This frame surrounds the dark face window of a toy robot and holds the window in, 30,000 a year. From the head's centre, with y negative to the front, it lies in a rounded tray 82.6 mm wide, from z -34.8 to 33.9, whose floor is at y -35, is 2 mm thick, and can be pierced and reached from behind; the window shows 78 mm wide from z -26.7 to 31.9, has a flange 0.7 mm wider all round with its front shoulder at y -37.3 and the stub of its gate in the middle of its lower edge, bulges to y -40, and sits on foam tape that must be held squeezed from 1 to 0.7 mm. No screw may show, and the frame must stay in place in an 850 mm drop.

With no screws allowed in front, the frame is fixed from behind. It is an ABS moulding with six tabs of 4 x 1 mm that pass through the tray's floor. A hot punch forms them into heads of 5 x 2.4 mm, which also hold the tape squeezed. The model shows the heads formed; the tabs are moulded straight and reach about 2.7 mm past the floor, enough for the 9.6 mm³ of a head 0.8 mm high.

The outline is 0.15 mm a side smaller than the tray. A rebate with a gap of about 0.1 mm a side locates the window before its tape touches down, and its shoulder at y -37.3 bears on the flange.

The front edge leans, from about y -39.4 at the brow to -41.1 at the chin. At the chin it stands 1.1 mm ahead of the window, so it touches first there.

The chin is about 8 mm wide and would sink if solid, so it is cored from behind. The gate is under the chin and trimmed flush.

The model, in build123d:

```python
"""Face bezel."""

import math
from build123d import *

Y = Vector(0, 1, 0)
Z = Vector(0, 0, 1)
SIDES = (1, -1)  # the robot's left (+x) and right
DRAFT = 0.7
SEAM = 0.15
BEZEL = (41.3, 33.9, -34.8, 3.4, 3.45)
BEZEL_CREST = (40.7, 33.3, -28.6, 3.3, 3.65)
LENS = (39, 31.9, -26.7, 3.2, 3.7)
FACE_Y = -38.8
TRAY_Y = -35
TRAY_T = 2
LENS_EDGE_Y = -37.3
LENS_FLANGE = 0.7
CREST_Y, CREST_LEAN = -40.3, 0.028
STAKE_AT, STAKE, STAKE_HEAD = (3, 8, 14), (4, 1), (5, 2.4, 0.8)  # the bezel's tabs: points of its outline, section, staked head


def polar(r, degrees):
    return r * math.cos(math.radians(degrees)), r * math.sin(math.radians(degrees))


def block(x0, x1, y0, y1, z0, z1):
    return Solid.make_box(abs(x1 - x0), abs(y1 - y0), abs(z1 - z0), Plane((min(x0, x1), min(y0, y1), min(z0, z1))))


def oval(half_width, top, bottom, full_above, full_below, count=16):
    """Half of a rounded outline, from its bottom to its top; fullness 2 is an ellipse."""
    middle, points = (top + bottom) / 2, []
    for k in range(count + 1):
        c, s = polar(1, 180 * k / count - 90)
        n = full_above if s > 0 else full_below
        r = (abs(c) ** n + abs(s) ** n) ** (-1 / n)
        points.append((half_width * r * abs(c) * (0 < k < count), middle + (top - middle) * r * s))
    return points


def inset(half, by):
    """The half outline moved to its left: inward, for one that runs from the bottom up."""
    before = [(-half[1][0], half[1][1]), *half[:-1]]
    after = [*half[1:], (-half[-2][0], half[-2][1]) if half[-1][0] == 0 else None]
    moved = []
    for a, p, b in zip(before, half, after):
        way = (Vector(p) - Vector(a)).normalized()
        way = (way + (Vector(b) - Vector(p)).normalized()).normalized() if b else way
        moved.append((p[0] - way.Y * by if p[0] else 0, p[1] + way.X * by))
    return moved


def spacing(points):
    run = [0]
    for a, b in zip(points, points[1:]):
        run.append(run[-1] + math.dist(a, b))
    return run


def contour(half, y, like=None):
    """The closed outline across y (one value, or one for each point). The sections of one loft are spaced alike."""
    whole = lambda h: [*h, *((-p[0], *p[1:]) for p in h[-2::-1])]
    points = [(x, y[k] if isinstance(y, list) else y, z) for k, (x, z) in enumerate(half)]
    return Wire([Edge.make_spline([Vector(p) for p in whole(points)[:-1]], periodic=True, parameters=spacing(whole(like or half)))])


def drafted(half, y0, y1, by0=0, by1=0):
    """A ruled body along y between two insets of one outline."""
    return Solid.make_loft([contour(inset(half, by0), y0, half), contour(inset(half, by1), y1, half)], ruled=True)


def stake_places():
    """On the tray's floor under each tab of the bezel: x along its outline, z toward the rear."""
    half = inset(oval(*BEZEL), SEAM + STAKE[1] / 2 + 0.03)
    along = lambda k, s: Vector(s * (half[k + 1][0] - half[k - 1][0]), 0, half[k + 1][1] - half[k - 1][1])
    return [Plane((s * half[k][0], TRAY_Y, half[k][1]), x_dir=along(k, s), z_dir=Y).location for k in STAKE_AT for s in SIDES]


def stake_part(long, wide, z0, z1, draft=0):
    """A block at each tab, which narrows toward the rear by the draft."""
    return [Solid.extrude_taper(Face.make_rect(long, wide, Plane.XY.offset(z0)), Z * (z1 - z0), draft).moved(place) for place in stake_places()]


def crest_outline(by, lift=0):
    half = inset(oval(*BEZEL_CREST), by)
    return contour(half, [CREST_Y - lift + CREST_LEAN * z for _, z in half], oval(*BEZEL))


outer, window = oval(*BEZEL), oval(*LENS)
with BuildPart() as bezel:
    add(Solid.make_loft([contour(inset(outer, SEAM), TRAY_Y, outer), contour(inset(outer, 0.08), FACE_Y, outer), crest_outline(0)], ruled=True))
    add(Solid.make_loft([contour(window, LENS_EDGE_Y + 0.1, outer), contour(window, LENS_EDGE_Y - 0.5, outer), crest_outline(0.45, 0.1)], ruled=True), mode=Mode.SUBTRACT)
    add(drafted(window, TRAY_Y + 1, LENS_EDGE_Y, -LENS_FLANGE - 0.15, -LENS_FLANGE - 0.08), mode=Mode.SUBTRACT)
    chin = drafted(outer, TRAY_Y + 1, FACE_Y + 1, 1.5, 1.6).cut(drafted(window, TRAY_Y + 2, FACE_Y, -2, -2.1))
    add(chin & block(-34.5, 34.5, -50, -30, -40, -10), mode=Mode.SUBTRACT)  # cores out the chin
    add(block(-4, 4, TRAY_Y + 1, LENS_EDGE_Y, LENS[2] - 3, LENS[2] - 0.3), mode=Mode.SUBTRACT)  # clears the lens's gate
    add([*stake_part(*STAKE, -0.2, TRAY_T, DRAFT), *stake_part(*STAKE_HEAD[:2], TRAY_T, TRAY_T + STAKE_HEAD[2])])  # heat-staked behind the tray

result = bezel.part
```
